Upper half of a robot vacuum's slide-out dust and water bin. x from the middle, y back from the bin's front, z up from the lower half's rim, to which it is joined.

- Robot's bay: roof runners at z = 20; 220 wide from y = 29.4 back, narrowing to 164 at the front; rear wall radius 164 about y = −60.6.
- Dust lid: x = ±56.6, y = 3.8 to 53, z = 2.9 to 19.5. Its air spout, 84 wide, z = 9.6 to 19.5, runs on forward to y = 0.3. It swings up on 3 mm pivots at y = 3.8, z = 6, ending at x = ±60.2. A 2 mm foam seal goes under its edge. Its sprung catch, 12 wide, has a 0.9 mm barb at y = 57, top at z = 13.6; a thumb works it.
- Latch: button 31 wide up to z = 14.5, sliding down 3; its hook, 14 wide, rises through the roof at y = 97 to 100.
- Lower half: two sockets, 5.4 across, at x = ±64, y = 84.9. Two keys, x = ±57.2 to ±60.2, y = 0.1 to 2.1, rise to z = 7 in front of the lid's pivots.
- Water tank: open-topped, hangs from the roof, about 3 N full. Plug: 12 mm hole, 17 mm flange, at x = −88, y = 43.4.

Users must see the dust. 60,000 a year.

The dust must show and the tank must join on tightly, so this is a clear-tinted polycarbonate moulding with 2 mm outer walls, parted at the rim. Its top is at z = 19.5, half a millimetre under the runners.

The lid lies in a shaft with a ledge 3.5 mm wide at z = 1.5. The ledge carries the foam, which the lid squeezes from 2 to 1.4 mm, and leaves an opening of 107 by 43 mm to tip dust through. The pivots slide into slots from the front, and the lower half's keys shut them in, so the lid goes in before the halves are joined. One slide forms these slots and the keeper over the catch's barb; the latch's window at the rear is open at the rim and needs none. Behind the catch a recess 20 mm wide gives room for a thumb.

The plug sits in a recess 0.8 mm deep, with space for a nail at its tab. Two spigots, 5.2 mm across, set the top on the lower half before joining. The front edge is bevelled so that it finds its way under the runners.

CAD program (FreeCAD, mm):

```python
"""Bin top, placed as in the robot: y forward from the robot's centre, z up from the floor.

The brief's y = 0 is at y = -60.6 here and runs the other way; its z = 0 is at z = 49.
"""

import FreeCAD as App
import Part
from FreeCAD import Vector
from math import radians, sqrt, tan

SIDES = (1, -1)  # right, left
DRAFT = 0.6
WALL = 2
SMALL_COVE = 0.8
ROOT = 0.5
FAR = 200  # beyond the robot
BODY_R = 164
BAY_Y = -60
BAY_X = 110
BAY_FRONT_X = 82
BAY_CORNER_Y = -90

BIN_SEAM = 49
BIN_TOP = 68.5
BIN_PLAY = 0.6
BIN_POST_X, BIN_POST_Y = 64, -145.5
LATCH_W = 31
LATCH_Z = (42.5, 63.5)
LATCH_ROOM_X, LATCH_ROOM_Y, LATCH_Y = 18, -151, -160.6
BIN_FRONT = BAY_Y - BIN_PLAY
SHAFT_X, SHAFT_Y, LEDGE_Z, LEDGE_W = 57, -114, 50.5, 3.5  # the opening through which it is emptied
LID_HINGE = (-64.4, 55)
TRUNNION_D = 3
TRUNNION_X = 60.2
LID_PLAY = 0.4
CATCH_Y = -117.4
CATCH_X = 6
CATCH_Z = 62.6
CATCH_BARB = 0.9
THUMB_X, THUMB_Y = 10, -127
FILLER_AT = (-88, -104)
FILLER_D = 12
PLUG_Z = BIN_TOP - 0.8
PLUG_TAB = 10


def levels(z0, z1, draft, true_at):
    """The low and the high end, each with the growth of the outline there."""
    neutral = z0 if true_at is None else true_at
    slope = tan(radians(draft)) * (1 if z1 > z0 else -1)
    return [(z, (neutral - z) * slope) for z in sorted((z0, z1))]


def disc(r, place, z0, z1, true_at=None):
    """A round prism, narrowing from z0 to z1 by the draft."""
    (low, grow_low), (high, grow_high) = levels(z0, z1, DRAFT, true_at)
    return Part.makeCone(r + grow_low, r + grow_high, high - low, Vector(place[0], place[1], low))


def rect(x0, x1, y0, y1):
    x0, x1 = sorted((x0, x1))
    return [Vector(x0, y0, 0), Vector(x1, y0, 0), Vector(x1, y1, 0), Vector(x0, y1, 0)]


def pair(x0, x1, y0, y1):
    """A rectangle and its mirror image on the left."""
    return [rect(s * x0, s * x1, y0, y1) for s in SIDES]


def ring(points, grow, z, r):
    """The corners of a counterclockwise outline at height z: start, middle, end and centre of each rounding."""
    corners = []
    for a, b, c in zip(points[-1:] + points[:-1], points, points[1:] + points[:1]):
        u = (b - a).normalize()
        v = (c - b).normalize()
        w = u + v
        corner = b + Vector(w.y, -w.x, 0) * (grow / (1 + u.dot(v))) + Vector(0, 0, z)
        size = r + grow if r else 0
        centre = corner + (v - u) * size
        corners.append((corner - u * size, centre + (corner - centre) * (1 / sqrt(2)), corner + v * size, centre))
    return corners


def prism(points, z0, z1, draft=DRAFT, true_at=None, r=0, grow=0):
    """The outline drawn from z0 to z1, narrowing that way by the draft; it has its size at z0 or at true_at.

    Only square corners can be rounded.
    """
    rings = [ring(points, grow + more, z, r) for z, more in levels(z0, z1, draft, true_at)]
    faces = []
    for corners in rings:
        edges = []
        for this, following in zip(corners, corners[1:] + corners[:1]):
            if r:
                edges.append(Part.Arc(this[0], this[1], this[2]).toShape())
            edges.append(Part.LineSegment(this[2], following[0]).toShape())
        faces.append(Part.Face(Part.Wire(edges)))
    low, high = rings
    for i in range(len(points)):
        j = (i + 1) % len(points)
        faces.append(Part.Face(Part.makePolygon([low[i][2], low[j][0], high[j][0], high[i][2], low[i][2]])))
        if r:
            line = Part.LineSegment(low[i][0], high[i][0]).toShape()
            faces.append(line.revolve(low[i][3], Vector(0, 0, 1), 90))
    return Part.makeSolid(Part.makeShell(faces))


def inside_corners(part):
    """Edges along which two faces meet in a sharp inside corner."""
    solid = part.Solids[0]
    corners = []
    for edge in part.Edges:
        faces = part.ancestorsOfType(edge, Part.Face)
        if len(faces) != 2:
            continue
        middle = edge.valueAt((edge.FirstParameter + edge.LastParameter) / 2)
        a, b = [face.normalAt(*face.Surface.parameter(middle)) for face in faces]
        if a.cross(b).Length > 0.5 and solid.isInside(middle + (a - b) * 0.01, 1e-6, False):
            corners.append(edge)
    return corners


def bay():
    """Plan of the bin's bay, open to the rear."""
    right = [(BAY_FRONT_X, BAY_Y), (BAY_X, BAY_CORNER_Y), (BAY_X, -FAR)]
    return [Vector(x, y, 0) for x, y in (right + [(-x, y) for x, y in right[::-1]])[::-1]]


def bin_block(inset, z1):
    block = prism(bay(), BIN_SEAM, z1, grow=-BIN_PLAY - inset)
    return block.common(disc(BODY_R - inset, (0, 0), BIN_SEAM, z1))


def latch_walls():
    """The pocket in which the latch slides, with two ribs behind it."""
    x, y = LATCH_ROOM_X, LATCH_ROOM_Y
    rib_0, rib_1 = LATCH_Y + WALL + 0.2, LATCH_Y + WALL + 1.8
    right = [(x, y), (x, rib_1), (x - 3, rib_1), (x - 3, rib_0), (x, rib_0), (x, -FAR), (x + 1.6, -FAR), (x + 1.6, y + 1.6)]
    return [Vector(px, py, 0) for px, py in right + [(-px, py) for px, py in right[::-1]]]


def latch_window():
    return rect(-LATCH_W / 2 - 0.3, LATCH_W / 2 + 0.3, -FAR, LATCH_Y + 0.5)


BIN_POSTS = [(s * BIN_POST_X, BIN_POST_Y) for s in SIDES]


def shaft(z0, z1, grow=0, front=0, **more):
    """The shaft in which the lid lies; it is open to the front."""
    plan = rect(-SHAFT_X - grow, SHAFT_X + grow, SHAFT_Y - grow, front)
    return prism(plan, z0, z1, r=max(2.5 + grow, 0.5), **more)


def ledge_opening():
    return shaft(LEDGE_Z, BIN_SEAM, -LEDGE_W, LID_HINGE[0] - (LEDGE_W - LID_PLAY), draft=0)


def catch_room(grow=0):
    return rect(-CATCH_X - 1 - grow, CATCH_X + 1 + grow, CATCH_Y - CATCH_BARB - 0.4 - grow, SHAFT_Y + 1)


def thumb_room(grow=0):
    return rect(-THUMB_X - grow, THUMB_X + grow, THUMB_Y - grow, SHAFT_Y + 1)


def trunnion_blocks():
    return pair(SHAFT_X, TRUNNION_X + 1.7, LID_HINGE[0] - TRUNNION_D / 2 - 1.6, BAY_Y + 5)


def trunnion_slots():
    """What the slide takes out for the lid's trunnions and for the lower half's keys."""
    y, z = LID_HINGE
    r = TRUNNION_D / 2 + 0.125
    key_y = y + TRUNNION_D / 2 + 0.1
    slots = []
    for x in (SHAFT_X - 0.1, -TRUNNION_X - 0.2):
        outline = Part.makePolygon([
            Vector(x, y, z + r), Vector(x, BAY_Y + 8, z + r), Vector(x, BAY_Y + 8, BIN_SEAM),
            Vector(x, key_y, BIN_SEAM), Vector(x, key_y, z - r), Vector(x, y, z - r),
        ])
        seat = Part.Arc(Vector(x, y, z - r), Vector(x, y - r, z), Vector(x, y, z + r)).toShape()
        face = Part.Face(Part.Wire(outline.Edges + [seat]))
        slots.append(face.extrude(Vector(TRUNNION_X - SHAFT_X + 0.3, 0, 0)))
    return slots


def plug_recess(z0, z1, grow=0):
    """The plug's flange, 1 thick, stands 0.2 proud of the roof; there is room for a nail at its tab."""
    x, y = FILLER_AT
    r = FILLER_D / 2 + 2.8 + grow
    w = 4 + grow
    neck = x + sqrt(r ** 2 - w ** 2)
    end = x + PLUG_TAB + 4
    outline = Part.Wire([
        Part.LineSegment(Vector(neck, y - w, z0), Vector(end, y - w, z0)).toShape(),
        Part.Arc(Vector(end, y - w, z0), Vector(end + w, y, z0), Vector(end, y + w, z0)).toShape(),
        Part.LineSegment(Vector(end, y + w, z0), Vector(neck, y + w, z0)).toShape(),
        Part.Arc(Vector(neck, y + w, z0), Vector(x - r, y, z0), Vector(neck, y - w, z0)).toShape(),
    ])
    return Part.Face(outline).extrude(Vector(0, 0, z1 - z0))


roof, keeper = BIN_TOP - WALL, CATCH_Z + 0.1

top = bin_block(0, BIN_TOP)
room = bin_block(WALL, roof)
solids = [shaft(roof, BIN_SEAM, 1.5, true_at=BIN_SEAM)]
solids += [prism(plan, roof, BIN_SEAM, true_at=BIN_SEAM) for plan in [catch_room(1.5)] + trunnion_blocks() + [latch_walls()]]
solids += [disc(3.6, post, roof, BIN_SEAM, true_at=BIN_SEAM) for post in BIN_POSTS]
solids.append(prism(thumb_room(1.5), roof, keeper))
for solid in solids:
    room = room.cut(solid)
top = top.cut(room.removeSplitter()).removeSplitter()
top = top.makeFillet(SMALL_COVE, inside_corners(top))

# spigots that set it on the lower half
for x, y in BIN_POSTS:
    top = top.fuse(Part.makeCylinder(2.6, 2.5, Vector(x, y, BIN_SEAM - 2.5)))
top = top.removeSplitter()
for post in BIN_POSTS:
    top = top.cut(disc(1.55, post, BIN_SEAM - 2.5, roof))

# the lid's shaft with its ledge, the keeper of its catch, room for a thumb, and the slots of its hinge
top = top.cut(shaft(BIN_TOP, LEDGE_Z, true_at=LEDGE_Z)).removeSplitter()
ledge_edges = [
    e for e in top.Edges
    if all(abs(v.Z - LEDGE_Z) < 1e-3 for v in e.Vertexes) and e.CenterOfMass.y < BIN_FRONT - 1
]
top = top.makeFillet(ROOT, ledge_edges)
top = top.cut(ledge_opening())
catch = rect(-CATCH_X - 1, CATCH_X + 1, CATCH_Y - 0.3, SHAFT_Y + 1)
top = top.cut(prism(catch, keeper + 1.6, LEDGE_Z, true_at=LEDGE_Z)).removeSplitter()
barb_y = CATCH_Y - CATCH_BARB - 0.4
top = top.cut(Part.makeBox(2 * CATCH_X + 1.2, SHAFT_Y - barb_y, 4.6, Vector(-CATCH_X - 0.6, barb_y, CATCH_Z - 4.5)))
top = top.cut(prism(thumb_room(), BIN_TOP, keeper + 1.6)).removeSplitter()
for solid in trunnion_slots():
    top = top.cut(solid)
for plan in pair(SHAFT_X - 1, TRUNNION_X, LID_HINGE[0] - TRUNNION_D / 2, BIN_FRONT - WALL - 0.3):
    top = top.cut(prism(plan, BIN_TOP, LID_HINGE[1] + TRUNNION_D / 2 + WALL))
lead_in = Part.Face(Part.makePolygon([
    Vector(-FAR, BIN_FRONT - 3, BIN_TOP + 0.2),
    Vector(-FAR, BIN_FRONT, BIN_TOP - 1.2),
    Vector(-FAR, BIN_FRONT, BIN_TOP + 0.2),
    Vector(-FAR, BIN_FRONT - 3, BIN_TOP + 0.2),
]))
top = top.cut(lead_in.extrude(Vector(2 * FAR, 0, 0))).removeSplitter()  # lead-in under the shell

# filler, the latch's window and slot
top = top.fuse(plug_recess(roof, PLUG_Z - WALL, 1.5)).removeSplitter()
top = top.fuse(disc(FILLER_D / 2 + 1.5, FILLER_AT, roof, roof - 2.5, true_at=roof - 2.5)).removeSplitter()
top = top.cut(Part.makeCylinder(FILLER_D / 2, BIN_TOP - roof + 2.5, Vector(FILLER_AT[0], FILLER_AT[1], roof - 2.5)))
top = top.cut(plug_recess(BIN_TOP, PLUG_Z))
top = top.cut(prism(latch_window(), BIN_SEAM, LATCH_Z[1]))
top = top.cut(Part.makeBox(14.8, 3.4, WALL, Vector(-7.4, LATCH_Y - 0.2, roof)))

result = top.removeSplitter()
Part.show(result)
```
